- Needed: 150 a year, to cover the elbow's belt drive on the side of a robot's upper arm.
- Datum: elbow axis; z up the arm, x rearward, y outward from the arm's middle.
- The land at y 86 has a round of radius 62 about the axis and one of 53 about (15, −182). A hollow arc of radius 2400 joins them in front, a bulging one of 2000 behind.
- M4 threads at (x, z): (0, 57), (±57, 0), (−33, −182), (63, −182), (15, −230).
- A foam gasket between land and cover must end up 1 mm thick.
- The motor shaft, 14 mm, at (15, −182) ends at y 97 and turns at 3000 r/min.
- The arm passes through a 250 mm gap, so y stays below 125.
- Coolant mist, knocks from doors; painted, removable with a hex key.

The height follows from the motor shaft. It ends at y 97; 3.5 mm of air and a 3 mm wall put the outer face at y 103.5, well inside the 125 allowed.

The outline continues the land's, with 1.1° of draft, and the outer edge is rounded to 10 mm so that it slides off a door frame. PA12, sintered and painted, needs no mould at this volume.

Six holes of 6.2 mm take brass sleeves. They carry the screws' force to the casting and leave the gasket 1 mm. Their bores of 5 mm on M4 give 1 mm of play between any two screws, which covers the 0.86 mm that sintering may stray over the longest span of 287 mm.

The screw heads lie in grooves 8.5 mm wide, open to the nearest edge. The floor under each sleeve's flange is 4.2 mm thick.

The model, in build123d:

```python
"""Arm drive cover. The origin lies on the shoulder axis, 413 below the elbow axis; x, y and z run as in the brief."""

import math
from functools import cache
from build123d import *

UPPER = 413
DRAFT = math.tan(math.radians(1.1))  # walls lean in toward the outer face
BROAD_WALL = 3
SQUEEZED = 1
SLEEVE = {3: (4, 5, 6.5, 0.5), 4: (5, 6.2, 8, 0.8)}  # bore, shank, flange and its thickness: sleeves in the covers take the screws' force and set the gaskets' gap
GROOVE = {3: 7, 4: 8.5}
PRONG_R, PRONG_LOW, PRONG_BENDS = 62, (15, 231, 53), (-2400, 2000)
PRONG_LAND = 86
ARM_COVER_TOP, ARM_COVER_EDGE, ARM_SEAT = 103.5, 10, 92
ARM_SCREWS = [(0, UPPER + 57), (-57, UPPER), (57, UPPER), (-33, 231), (63, 231), (15, 183)]


def side(y):
    """The sketch plane at y, on which x and z keep their sense."""
    return Plane.XZ.offset(-y)


def facing(at, way):
    """A place at a point, with its z along a main direction."""
    return Plane(at, x_dir=(0, 1, 0) if way[0] else (1, 0, 0), z_dir=way).location


def on_side(y, points):
    """Places at (x, z) that look outward from a face at y."""
    return [facing((x, y, z), (0, math.copysign(1, y), 0)) for x, z in points]


def arc(a, b, c):
    return Edge.make_three_point_arc(a, b, c)


def rod(d, a, b):
    a, b = Vector(a), Vector(b)
    return Solid.make_cylinder(d / 2, (b - a).length, Plane(a, z_dir=b - a))


def prong(inset=0):
    """A prong of the upper arm: the rounds about the elbow axis and about its motor, joined by two long arcs."""
    rounds = [(Vector(0, UPPER), PRONG_R - inset), (Vector(*PRONG_LOW[:2]), PRONG_LOW[2] - inset)]
    edges, ends = [], []
    for ((a, ra), (b, rb)), bend in zip((rounds, rounds[::-1]), PRONG_BENDS):
        bend -= inset
        span, da, db = (b - a).length, abs(bend - ra), abs(bend - rb)
        along = (da * da - db * db + span * span) / (2 * span)
        way = (b - a) / span
        centre = a + way * along + Vector(-way.Y, way.X) * math.copysign(math.sqrt(da * da - along * along), bend)
        p, q = (centre + (c - centre).normalized() * abs(bend) for c in (a, b))
        edges.append(arc(p, centre + ((p + q) / 2 - centre).normalized() * abs(bend), q))
        ends += [p, q]
    (top, r_top), (low, r_low) = rounds
    return Wire([arc(ends[3], top + Vector(0, r_top), ends[0]), edges[0], arc(ends[1], low - Vector(0, r_low), ends[2]), edges[1]])


def arm_dome(inset):
    with BuildPart() as body:
        with BuildSketch(side(PRONG_LAND + SQUEEZED)):
            add(Face(prong(inset + DRAFT * SQUEEZED)))
        extrude(amount=PRONG_LAND + SQUEEZED - ARM_COVER_TOP + inset)
        draft(body.faces().filter_by(GeomType.CYLINDER), side(PRONG_LAND + SQUEEZED).reverse(), math.degrees(DRAFT))
        fillet(body.edges().group_by(Axis.Y)[-1], ARM_COVER_EDGE - inset / 2)
    return body.part


def to_edge(outline, point):
    """The direction from a point to the nearest edge."""
    edge = outline.closest_points(Vertex(*point, 0))[0]
    return math.degrees(math.atan2(edge.Y - point[1], edge.X - point[0]))


def side_spots(land, outline, points):
    """Places of screws on a cover's joint face, each with its x toward the nearest edge."""
    return [place * Rot(0, 0, -to_edge(outline, point)) for place, point in zip(on_side(land + SQUEEZED, points), points)]


def groove(d, z, corner):
    """The groove in which a screw's head lies, open toward the edge, or both ways at a corner."""
    with BuildPart() as slot:
        with BuildSketch(Plane.XY.offset(z)):
            if corner:
                with Locations((20 * math.sqrt(2), 0)):
                    RectangleRounded(40 + d, 40 + d, d / 2, rotation=45)
            else:
                SlotCenterPoint((10, 0), (0, 0), d)
        extrude(amount=70)
    return slot.part


def shell(body, wall, spots, seat, m, head, corners=()):
    with BuildPart() as hollow:
        add(body(wall))
        add([spot * groove(head + 4, -1, k in corners) for k, spot in enumerate(spots)], mode=Mode.SUBTRACT)
    with BuildPart() as cover:
        add(body(0))
        add(hollow.part, mode=Mode.SUBTRACT)
        add([spot * groove(head, seat - SLEEVE[m][3], k in corners) for k, spot in enumerate(spots)], mode=Mode.SUBTRACT)
        add([spot * rod(SLEEVE[m][1], (0, 0, -1), (0, 0, seat + 1)) for spot in spots], mode=Mode.SUBTRACT)
    return cover.part


@cache
def make_arm_drive_cover():
    return shell(arm_dome, BROAD_WALL, side_spots(PRONG_LAND, prong(), ARM_SCREWS), ARM_SEAT - PRONG_LAND - SQUEEZED, 4, GROOVE[4])


result = make_arm_drive_cover()
```
